Two adhesive components leave two valve blocks and must reach one disposable mixer without touching. Design the piece between them.

Datum: the blocks' underside, midway between their outlets. The blocks are 30 mm square, 40 mm apart between centres. Each has a 4.2 mm outlet with an O-ring in its own recess, and two M4 threads 10 mm in front of and behind the outlet. Behind them stands the valve's frame, 70 mm wide and 14 mm thick, its lower end level with the blocks. It has M5 threads at ±24 mm and reamed holes at ±12 mm, 22 mm behind the outlets' line. The reamed holes take a 4 mm dowel and a 4 mm diamond pin, both pressed into this piece.

The mixer's bell seals on a cone inside it, 16.2 mm at the mouth narrowing to 15 mm over 8 mm. A nut with a 7/8-14 UNF thread pulls it on. Its first blade stands between the two streams. Pressure is 40 bar. The valve rides on a robot's wrist, so weight counts. 400 a year.

One block of 6061-T6, 70 × 44 × 43 mm, is milled down to a plate 16 mm thick with a stub below it, and drilled; the stub is then turned and threaded as the outlet. Aluminium saves weight at the wrist, and the stresses at 40 bar are low.

Each stream drops through a 5 mm inlet, runs inward along a 4.2 mm gallery and leaves by its own 4.2 mm hole. The galleries are drilled from the two ends, and M5 plugs close them. The outlets are 7.2 mm apart, so 3 mm of wall keeps the components separate right to the tip, where the mixer's blade takes over.

The outlet is 27 mm long: an undercut so that the thread can run out, 13 mm of thread, then a 9 mm nose that tapers from 16.4 to 15 mm and fills the bell's cone. Pressure on the bell pulls with at most 4 × π/4 × 16.2² ≈ 820 N.

Screw heads are sunk 6 mm from below, so the underside stays flat.

The model, in build123d:

```python
"""Manifold. The brief's datum lies at (0, -89, -119); Y points to the rear, Z up."""

import math
from typing import NamedTuple
from build123d import *

PX, NX, PY, NY, PZ, NZ = (Vector(v) for v in ((1, 0, 0), (-1, 0, 0), (0, 1, 0), (0, -1, 0), (0, 0, 1), (0, 0, -1)))
PITCH = {3: 0.5, 4: 0.7, 5: 0.8, 6: 1, 8: 1.25, 10: 1.5, 12: 1.75, 16: 2}
CLEAR = {3: 3.4, 4: 4.5, 5: 5.5, 6: 6.6, 8: 9, 10: 11, 12: 13.5, 16: 18}
SINK = {3: 6.5, 4: 8, 5: 9.5, 6: 11, 8: 15, 10: 18, 12: 20}
LEAD_IN = 0.6
DOWEL_LONG = {4: 10, 6: 12, 8: 20, 12: 24}


class Bolts(NamedTuple):
    """A circle of screws: its diameter, their number and thread, and the angle of the first."""
    d: float
    count: int
    m: float
    phase: float = 0


class Holes(NamedTuple):
    """Like holes. way points out of their mouths; kind is drill, flat, tap, ream or bore; head and sink are a counterbore."""
    name: str
    kind: str
    way: Vector
    spots: list
    d: float
    depth: float
    head: float = 0
    sink: float = 0
    pitch: float = 0


class Pad(NamedTuple):
    """A machined face: all that stands up to `high` above its outline is cut away."""
    name: str
    outline: Sketch
    way: Vector
    high: float


VALVE_WIDE = 70
TOP_PLATE, BACK_PLATE = (-48, 27, 10), (12, 118)
FRAME_WALL = 14
FRAME_RIB = 10
BLOCK = 30
BLOCK_TOP = -90
BLOCK_HIGH = 29
MANIFOLD_THICK = 16
OUTLET_D = 22.225
OUTLET_LONG = 27
OUTLET_PAIR = 3.6
PASSAGE = 4.2
MIXER_NOSE = (16.4, 15, 9)  # the cone on which the bell seals
VALVE_DOWELS = (Bolts(50, 1, 4), 18, 12)  # the last is half the distance between the manifold's dowels
VALVE_BACK = TOP_PLATE[0] - BACK_PLATE[0]
VALVE_AXIS = VALVE_BACK - FRAME_WALL - BLOCK / 2
VALVE_FRONT = VALVE_AXIS - BLOCK / 2
NEEDLE_X = (FRAME_RIB + BLOCK) / 2
MANIFOLD_TOP = BLOCK_TOP - BLOCK_HIGH


def facing(way, at=(0, 0, 0)):
    return Plane(at, x_dir=PY if abs(way.X) > 0.99 else PX if abs(way.X) < 0.01 else PZ, z_dir=way)


def dowel_holes(name, way, spots, d):
    return Holes(name, "ream", way, spots, d, DOWEL_LONG[d] / 2 + 1)


def pitch_of(holes):
    return holes.pitch or PITCH[holes.d]


def core_of(holes):
    """The tap drill, and how deep it goes."""
    return round((holes.d - pitch_of(holes)) * 10 + 0.01) / 10, holes.depth + 2 * pitch_of(holes)


def outline(points, plane=Plane.XY):
    """A polygon; a third number rounds that corner."""
    if sum(p[0] * q[1] - p[1] * q[0] for p, q in zip(points, [*points[1:], points[0]])) < 0:
        points = points[::-1]
    face = Face(Wire.make_polygon([p[:2] for p in points]))
    for radius in {p[2] for p in points if len(p) > 2 and p[2]}:
        spots = [p[:2] for p in points if p[2:] == (radius,)]
        face = face.fillet_2d(radius, [v for v in face.vertices() if any(math.dist((v.X, v.Y), p) < 1e-6 for p in spots)])
    return Sketch([face.moved(plane.location)])


def oblong(x0, x1, y0, y1, radius=0, plane=Plane.XY):
    return outline([(x0, y0, radius), (x1, y0, radius), (x1, y1, radius), (x0, y1, radius)], plane)


def broken(profile):
    """The corners (diameter, z) of a turned section as (radius, z); a third number chamfers that corner."""
    points, out = [Vector(p[0] / 2, p[1]) for p in profile], []
    for k, (corner, p) in enumerate(zip(profile, points)):
        out += [p + (points[(k + step) % len(points)] - p).normalized() * corner[2] for step in (-1, 1)] if len(corner) > 2 else [p]
    return [(round(p.X, 4), round(p.Y, 4)) for p in out]


def turned(profile):
    return outline(broken(profile), Plane.XZ)


def hole_section(holes):
    """From the mouth down, as (diameter, z)."""
    d, depth = holes.d, holes.depth
    if holes.kind == "bore":
        steps = [(d + 2 * LEAD_IN, 0), (d, -LEAD_IN), (d, -depth)]
    else:
        steps = [*([(holes.head, 0), (holes.head, -holes.sink), (d, -holes.sink)] if holes.head else [(d, 0)]), (d, -depth)]
    if holes.kind == "tap":
        core, bottom = core_of(holes)
        steps += [(core, -depth), (core, -bottom)]
    return [(0, 0), *steps, (0, steps[-1][1])]


def machine(features):
    """Cuts faces, seats and holes into the piece that is being built."""
    cutters = []
    for f in features:
        if isinstance(f, Pad):
            cutters += [Solid.extrude(face, f.way * f.high) for face in f.outline.faces()]
        else:
            hole = Solid.revolve(Face(Wire.make_polygon([(d / 2, 0, z) for d, z in hole_section(f)])), 360, Axis.Z)
            cutters += [hole.moved(facing(f.way, spot).location) for spot in f.spots]
    if cutters:
        add(cutters, mode=Mode.SUBTRACT)


def turned_piece(profile, features=()):
    with BuildPart() as piece:
        revolve(turned(profile), Axis.Z)
        machine(features)
    return piece.part


HALF = VALVE_WIDE / 2
MANIFOLD_JOINT = [Vector(side * 24, VALVE_BACK - FRAME_WALL / 2, MANIFOLD_TOP) for side in (1, -1)]
MANIFOLD_DOWELS = [Vector(side * VALVE_DOWELS[2], MANIFOLD_JOINT[0].Y, MANIFOLD_TOP) for side in (1, -1)]
BLOCK_SCREWS = [(0, 10), (0, -10)]
MANIFOLD_BOTTOM, GALLERY = MANIFOLD_TOP - MANIFOLD_THICK, MANIFOLD_TOP - MANIFOLD_THICK / 2
MANIFOLD_CUTS = [
    Holes("Inlets", "drill", PZ, [Vector(side * NEEDLE_X, VALVE_AXIS, MANIFOLD_TOP) for side in (1, -1)], 5, MANIFOLD_THICK / 2 + 2.5),
    Holes("Outlets", "drill", NZ, [Vector(side * OUTLET_PAIR, VALVE_AXIS, MANIFOLD_BOTTOM - OUTLET_LONG) for side in (1, -1)], PASSAGE, OUTLET_LONG + MANIFOLD_THICK / 2 + 2.5),
    dowel_holes("Frame dowels", PZ, MANIFOLD_DOWELS, 4),
    *[Holes("Gallery", "drill", way, [way * HALF + Vector(0, VALVE_AXIS, GALLERY)], PASSAGE, HALF - OUTLET_PAIR) for way in (PX, NX)],
    *[Holes("Gallery plug", "tap", way, [way * HALF + Vector(0, VALVE_AXIS, GALLERY)], 5, 9.5, 9, 2.5) for way in (PX, NX)],
    Holes("Block screws", "drill", NZ, [Vector(side * NEEDLE_X + x, VALVE_AXIS + y, MANIFOLD_BOTTOM) for side in (1, -1) for x, y in BLOCK_SCREWS], CLEAR[4], MANIFOLD_THICK + 1, SINK[4] - 0.5, 6),
    Holes("Frame screws", "drill", NZ, [p + NZ * MANIFOLD_THICK for p in MANIFOLD_JOINT], CLEAR[5], MANIFOLD_THICK + 1, SINK[5], 6),
]
THREAD_END = MIXER_NOSE[2] - OUTLET_LONG
OUTLET = [(0, 1), (24, 1), (24, -1), (19, -1), (19, -5), (OUTLET_D, -5), (OUTLET_D, THREAD_END, 1.2), (MIXER_NOSE[0], THREAD_END), (MIXER_NOSE[1], -OUTLET_LONG), (0, -OUTLET_LONG)]

with BuildPart() as manifold:
    extrude(oblong(-HALF, HALF, VALVE_FRONT, VALVE_BACK, plane=Plane.XY.offset(MANIFOLD_BOTTOM)), MANIFOLD_THICK)
    add(turned_piece(OUTLET).moved(Location((0, VALVE_AXIS, MANIFOLD_BOTTOM))))
    machine(MANIFOLD_CUTS)

result = manifold.part
```
